- The chamber in which silicon wafers are oxidised: up to 1,200 °C, oxygen and steam, no metal contamination. 20 a year.
- Datum: the mouth's plane, on the axis.
- Two fibre rings of 214 mm bore support it at 199 to 249 and 1,363 to 1,413 mm.
- Wafers and baffles move in and out within a 186 mm circle, and need at least 6 mm all round.
- A flat door of 224 mm presses on the mouth with 16 N and must seal. The mouth has to pass a 252 mm opening.
- The far end stops against a soft ring with a 200 mm opening, at 1,486 mm.
- Gas enters on the axis through a 28/15 ball joint, ball centre at 1,600 mm.
- An 8 mm thermocouple enters 86 mm below the axis. Its fitting grips a 13 mm stub that ends at 1,584 mm.

Heat and purity leave fused quartz, worked on a glass lathe from standard tube.

The supports' bore allows 212 mm outside. A 4 mm wall leaves a 204 mm bore, so the moving load has 9 mm all round. Bending between the supports is below 0.1 MPa; slow sagging at full heat is the real risk, and is to be tested.

The mouth is a flange of 224 × 8 mm, ground flat to match the door. It passes the 252 mm opening with 14 mm to spare all round.

At the far end the tube closes in a shallow dome, 40 mm high. Its shoulder is rounded to 16 mm, so it meets the soft ring at the 200 mm opening without a sharp edge. The dome runs into a neck of 20 mm, bore 15 mm, which ends in the ground ball.

The thermocouple's stub is fused into the dome. Its 9 mm bore leaves 0.5 mm round the probe.

The part in build123d (millimetres):

```python
"""Process tube."""

from functools import cache
from build123d import *

TUBE_D = 212
TUBE_WALL = 4
TUBE_L = 1484
MOUTH_D, MOUTH_T, DOME_H, NECK_D, NECK_BORE = 224, 8, 40, 20, 15
BALL_D, BALL_Z, BALL_LIP = 28.6, 1600, 11  # ball joint 28/15
WELL_DROP, WELL_D, WELL_END = 86, 13, 1584  # the thermocouple's stub, which ends short of the ground ball
PROFILE_D = 8
CUT = Mode.SUBTRACT


def boss(d, start, end, at=((0, 0),), plane=Plane.XY, mode=Mode.ADD):
    with BuildSketch(plane.offset(start)) as outline:
        with Locations(*at):
            Circle(d / 2)
    extrude(outline.sketch, end - start, mode=mode)


def bore(d, start, end, at=((0, 0),), plane=Plane.XY):
    boss(d, start, end, at, plane, CUT)


def outline_of(points, plane):
    """A sketch through points (u, v), or (u, v, radius) where the corner is round."""
    with BuildSketch(plane) as outline:
        Polygon(*[point[:2] for point in points], align=None)
        for u, v, radius in (point for point in points if len(point) == 3):
            fillet(outline.vertices().sort_by_distance((u, v, 0))[0], radius)
    return outline.sketch


def turned(points, mode=Mode.ADD):
    """The profile (radius, z) revolved about z."""
    revolve(outline_of(points, Plane.XZ), Axis.Z, mode=mode)


@cache
def make_process_tube():
    r, inside = TUBE_D / 2, TUBE_D / 2 - TUBE_WALL
    with BuildPart() as tube:
        turned([(0, 0), (MOUTH_D / 2, 0), (MOUTH_D / 2, MOUTH_T), (r, MOUTH_T, 3), (r, TUBE_L, 16), (NECK_D / 2, TUBE_L + DOME_H, 10), (NECK_D / 2, BALL_Z), (0, BALL_Z)])
        with Locations((0, 0, BALL_Z)):
            Sphere(BALL_D / 2)
        bore(BALL_D, BALL_Z + BALL_LIP, BALL_Z + BALL_D)
        boss(WELL_D, TUBE_L - 10, WELL_END, [(0, -WELL_DROP)])
        turned([(0, 0), (inside, 0), (inside, TUBE_L - 2.7, 12), (NECK_BORE / 2, TUBE_L + DOME_H - 3.3, 12), (NECK_BORE / 2, BALL_Z + 20), (0, BALL_Z + 20)], CUT)
        bore(PROFILE_D + 1, TUBE_L - 10, WELL_END, [(0, -WELL_DROP)])
    return tube.part


result = make_process_tube()
```
